Where a drone's spray lance crosses a bar of the landing gear, something must hold the two together. The lance is a 45 mm tube and the bar a 20 mm one; they cross at right angles with their axes 34.8 mm apart. A half-clamp closes over the lance with M5 screws 28 mm to each side of its axis, and another over the bar with M5 screws 16 mm to each side, both half-clamps 20 mm wide. The jet can push the lance back along its axis with 800 N, and a hose adds 300 N across it. The place is always wet. Two crossings on each of 60 aircraft make 120 pieces a year, and one crossing has the lance under the bar.

Between the two tubes there are only 34.8 - 22.5 - 10 = 2.3 mm, too little for two separate clamps back to back. One block with a seat on each face does fit, and turned over it serves the crossing where the lance runs below. I mill it from 6061-T6 and anodise it.

The block is 44 mm along the lance, 68 mm across it and 33.8 mm high. Each face stops 0.5 mm short of its tube's axis, so the half-clamps pull down on the tubes before they touch the block. The lance's screws go into threads 11 mm deep; those for the bar are tapped right through.

Friction has to hold the recoil. With 4 kN in each of two screws and a coefficient of 0.15 on both halves, the grip is 2.4 kN against 800 N.

The model, in FreeCAD:

```python
"""Lance saddle."""

import math
import FreeCAD as App
import Part
from FreeCAD import Vector


def sin(degrees):
    return math.sin(math.radians(degrees))


def tan(degrees):
    return math.tan(math.radians(degrees))


TUBE_D = 45
LEG_SPLAY = 14
RAIL_HALF = 270
BAR_D = 20
BAR_DOWN = 322
CLAMP_GAP = 0.5
CLAMP_EDGE = 6
LANCE_CAP = (TUBE_D, 28, 27)
BAR_CAP = (BAR_D, 16, 14)
BAR_X = RAIL_HALF + BAR_DOWN * tan(LEG_SPLAY)
LANCE_RISE = 5.7
BAR_OFF = BAR_X * sin(LANCE_RISE)
ALONG_X = Vector(1, 0, 0)
ALONG_Y = Vector(0, 1, 0)
DOWN = Vector(0, 0, -1)
SADDLE_THREAD = 11

half_x = BAR_CAP[1] + CLAMP_EDGE
half_y = LANCE_CAP[1] + CLAMP_EDGE
saddle = Part.makeBox(
    2 * half_x, 2 * half_y, BAR_OFF - 2 * CLAMP_GAP,
    Vector(-half_x, -half_y, -BAR_OFF + CLAMP_GAP),
)

holes = [
    Part.makeCylinder(TUBE_D / 2, 2 * half_x + 2, Vector(-half_x - 1, 0, 0), ALONG_X),
    Part.makeCylinder(BAR_D / 2, 2 * half_y + 2, Vector(0, -half_y - 1, -BAR_OFF), ALONG_Y),
]
for y in (-LANCE_CAP[1], LANCE_CAP[1]):
    holes.append(Part.makeCylinder(5 / 2, SADDLE_THREAD, Vector(0, y, -CLAMP_GAP), DOWN))
for x in (-BAR_CAP[1], BAR_CAP[1]):
    holes.append(Part.makeCylinder(5 / 2, BAR_OFF, Vector(x, 0, 0), DOWN))

for hole in holes:
    saddle = saddle.cut(hole)

result = saddle.removeSplitter()
Part.show(result)
```
